This tube joins the elbow of a collaborative robot to its wrist, with the wires running inside.

- The neighbours' faces are 262 mm apart; leave 0.2 mm free at each. Both are about 78 mm across, and the outside should run on from them.
- A spigot of 73.9 mm enters 8.5 mm from each face and bears on its end. An O-ring in its rim, 4 mm from the face, needs a 74 mm bore.
- Each spigot is held by six M4 screws on a 59 mm circle, at 15° and every 60°, reaching 9.8 mm past its end, and clocked by a 3 mm dowel at 0° on a 64 mm circle, reaching up to 3.5 mm.
- A long driver must pass from the elbow end to six M3 heads of 5.5 mm at the wrist, on a 64 mm circle at 30° and every 60°.
- Bending at the elbow end: 125 N m. 3,000 a year.

The same section can serve the whole length, so an extruded 6061 profile gives the screw ribs without welding or boring out a thick tube.

The wall is 2.5 mm. Without counting the ribs, 125 N m gives 125,000 × 39 / 423,000 = 12 MPa, far below the alloy's yield. Six ribs, 7 mm wide, carry the M4 threads, tapped 11 mm deep. One is widened to take the dowel holes as well. The driver's ways lie 15° from the ribs, which leaves 4.8 mm from each way's axis to the rib, against 2.75 mm for the head.

The length is 261.6 mm. Each end is recessed to 74 mm, down to a flat floor 8.3 mm deep, so the spigots bear on the ribs and the thin rim only centres and seals. A chamfer leads the O-ring in, and the outer edges are broken by 0.2 mm.

The part in FreeCAD (millimetres):

```python
"""Forearm tube. Its elbow end is at z = 0, 0.2 mm from the neighbour's face; z runs toward the wrist."""

import math
import FreeCAD as App
import Part
from FreeCAD import Vector

FOREARM = 395
SEAM = 0.4  # free gap to the neighbours, half of it at each end
LEAD, EDGE_BREAK = 0.4, 0.2  # chamfers: of a lead-in, and of an edge that a hand meets
PITCH = {2: 0.4, 2.5: 0.45, 3: 0.5, 4: 0.7, 5: 0.8, 6: 1}

# the small joint
R, SIDE = 39, 48
COUNT, SCREW_R = 6, 32
DOWEL, DOWEL_L = 3, 8

BEND_X = 85
SPIGOT_R = 37
SPIGOT_L = 8.5
FOREARM_BORE = 36.5
FORE_RIB = 7
FORE_SCREW = 4
FORE_SCREW_R = 29.5
FORE_SCREW_AT = 15
FORE_THREAD = 11


def polar(r, angle, z=0):
    return Vector(r * math.cos(math.radians(angle)), r * math.sin(math.radians(angle)), z)


def run_out(d):
    return 3 * PITCH[d]


def drilled(d, deep, core, end):
    """A blind hole down from the origin, with a narrower run-out and the drill's point."""
    down = Vector(0, 0, -1)
    return Part.makeCylinder(d / 2, deep, Vector(0, 0, 0), down).multiFuse([
        Part.makeCylinder(core, end - deep, Vector(0, 0, -deep), down),
        Part.makeCone(core, 0.01, 0.6 * core, Vector(0, 0, -end), down),
    ])


def tapped(d, deep):
    """A blind thread, with the tap drill's run-out and point."""
    return drilled(d, deep, (d - PITCH[d]) / 2, deep + run_out(d))


REAM_STOCK, REAM_RUN_OUT, DOWEL_ROOM = 0.1, 1, 0.5


def reamed(d, deep):
    """A blind pin hole, with the drill's run-out and point."""
    return drilled(d, deep, d / 2 - REAM_STOCK, deep + REAM_RUN_OUT)


END_DOWEL_DEEP = DOWEL_L - DOWEL + DOWEL_ROOM  # in both ends of the tube
FORE_TUBE_L = FOREARM - SIDE - BEND_X - SEAM
FORE_FLOORS = SPIGOT_L - SEAM / 2, FORE_TUBE_L + SEAM / 2 - SPIGOT_L  # on which the two spigots bear


def rib(r, angle):
    """A rib with its round nose about radius r, running out into the wall"""
    half, outer = FORE_RIB / 2, r + 2 * FORE_RIB
    nose = Part.Arc(Vector(r, half, 0), Vector(r - half, 0, 0), Vector(r, -half, 0)).toShape()
    sides = Part.makePolygon([
        Vector(r, -half, 0), Vector(outer, -half, 0), Vector(outer, half, 0), Vector(r, half, 0),
    ])
    face = Part.Face(Part.Wire([nose] + sides.Edges))
    return face.extrude(Vector(0, 0, FORE_TUBE_L)).rotated(Vector(0, 0, 0), Vector(0, 0, 1), angle)


(near, far), end = FORE_FLOORS, FORE_TUBE_L
screw_angles = [FORE_SCREW_AT + 360 / COUNT * i for i in range(COUNT)]

tube = Part.makeCylinder(R, end)
tube = tube.makeChamfer(EDGE_BREAK, [e for e in tube.Edges if isinstance(e.Curve, Part.Circle)])

# six ribs for screws, one of them widened for the dowels
ribs = [rib(FORE_SCREW_R, angle) for angle in screw_angles]
ribs += [rib(SCREW_R, 0), rib(SCREW_R, FORE_SCREW_AT / 2)]
hollow = Part.makeCylinder(FOREARM_BORE, end)
for part in ribs:
    hollow = hollow.cut(part)
tube = tube.cut(hollow).removeSplitter()

# seats of the spigots, with their lead-ins
for seat in (
    Part.makeCylinder(SPIGOT_R, near),
    Part.makeCone(SPIGOT_R + LEAD, SPIGOT_R, LEAD),
    Part.makeCylinder(SPIGOT_R, end - far, Vector(0, 0, far)),
    Part.makeCone(SPIGOT_R, SPIGOT_R + LEAD, LEAD, Vector(0, 0, end - LEAD)),
):
    tube = tube.cut(seat)

thread, pin_hole = tapped(FORE_SCREW, FORE_THREAD), reamed(DOWEL, END_DOWEL_DEEP)
holes = [(thread, FORE_SCREW_R, angle) for angle in screw_angles] + [(pin_hole, SCREW_R, 0)]
for hole, r, angle in holes:
    flipped = hole.rotated(Vector(0, 0, 0), Vector(1, 0, 0), 180)
    tube = tube.cut(flipped.translated(polar(r, angle, near)))
    tube = tube.cut(hole.translated(polar(r, angle, far)))

result = tube.removeSplitter()
Part.show(result)
```
